This part closes the underside of a drone's motor mount and carries what hangs there. Datum: the rotor's axis; x points outward along the arm.

- **Mount's underside:** x = -64 to 52, 44 mm wide, outer corners rounded to 18 mm, inner ones bevelled 3 mm. M3 threads at (-58, ±17) and (44.5, ±13.5). The mount is hollow, with air slots in its top and sides, the lowest 8 mm above the underside; the arm's tube opens into it 5.5 mm above the underside.
- **Speed controller, on top, 105 g:** M3 threads at (-30, 0) and (24, 0). It needs cooling, and the rotor's wash passes below.
- **Nozzle holder, underneath:** M3 threads at (-52, ±5.5).

The nozzle's tip hangs 195 mm down and may be brushed sideways with 10 N. Expect rain and spray mist. Yearly need: 800.

A flat plate does both jobs, closing the mount and joining controller to nozzle, so I laser-cut it from sheet with no bends. It follows the mount's outline, which leaves no ledge to catch on the crop.

The nozzle sets the thickness. A 10 N brush at 195 mm gives 1.95 N m. Across the two holes of the nozzle holder, 37 mm of plate remains. At 2 mm thick its section modulus is 25 mm³, so the stress is about 80 MPa. At 1 mm it would be four times that, and the edges of the holes could yield.

I choose 7075 for its strength, anodised against the mist. Aluminium also draws heat from the controller, which lies flat on it, into the rotor's wash.

The eight screw holes are 3.4 mm, plain clearance for M3, so they come off the laser finished.

With the screw holes alone, rain that enters by the mount's air slots can stand 5.5 mm deep round the controller before it spills into the arm's tube. So I cut a ninth hole as a drain, 5 mm wide, at (43, 0), between the controller's end at x = 37 and the mount's outer wall.

The part in build123d (millimetres):

```python
"""Mount cover."""

from build123d import *

PLATE = 2
MOUNT_X = (-64, 52)
MOUNT_W = 44
MOUNT_NOSE = 18
MOUNT_BEVEL = 3
COVER_SCREWS = [(x, s * y) for x, y in ((-58, 17), (44.5, 13.5)) for s in (1, -1)]
ESC_SCREWS = [(-30, 0), (24, 0)]
DROP_X = -52
DROP_SCREWS = 5.5
DRAIN_AT, DRAIN_D = (43, 0), 5          # lets out rain, between the controller's end and the mount's outer wall
CLEAR = {3: 3.4, 4: 4.5, 5: 5.5}
CUT = Mode.SUBTRACT


def mount_outline():
    with BuildSketch() as outline:
        with Locations((sum(MOUNT_X) / 2, 0)):
            Rectangle(MOUNT_X[1] - MOUNT_X[0], MOUNT_W)
        fillet(outline.vertices().group_by(Axis.X)[-1], MOUNT_NOSE)
        chamfer(outline.vertices().group_by(Axis.X)[0], MOUNT_BEVEL)
    return outline.sketch


with BuildPart() as cover:
    with BuildSketch():
        add(mount_outline())
        with Locations(*COVER_SCREWS, *ESC_SCREWS, (DROP_X, DROP_SCREWS), (DROP_X, -DROP_SCREWS)):
            Circle(CLEAR[3] / 2, mode=CUT)
        with Locations(DRAIN_AT):
            Circle(DRAIN_D / 2, mode=CUT)
    extrude(amount=PLATE)

result = cover.part
```
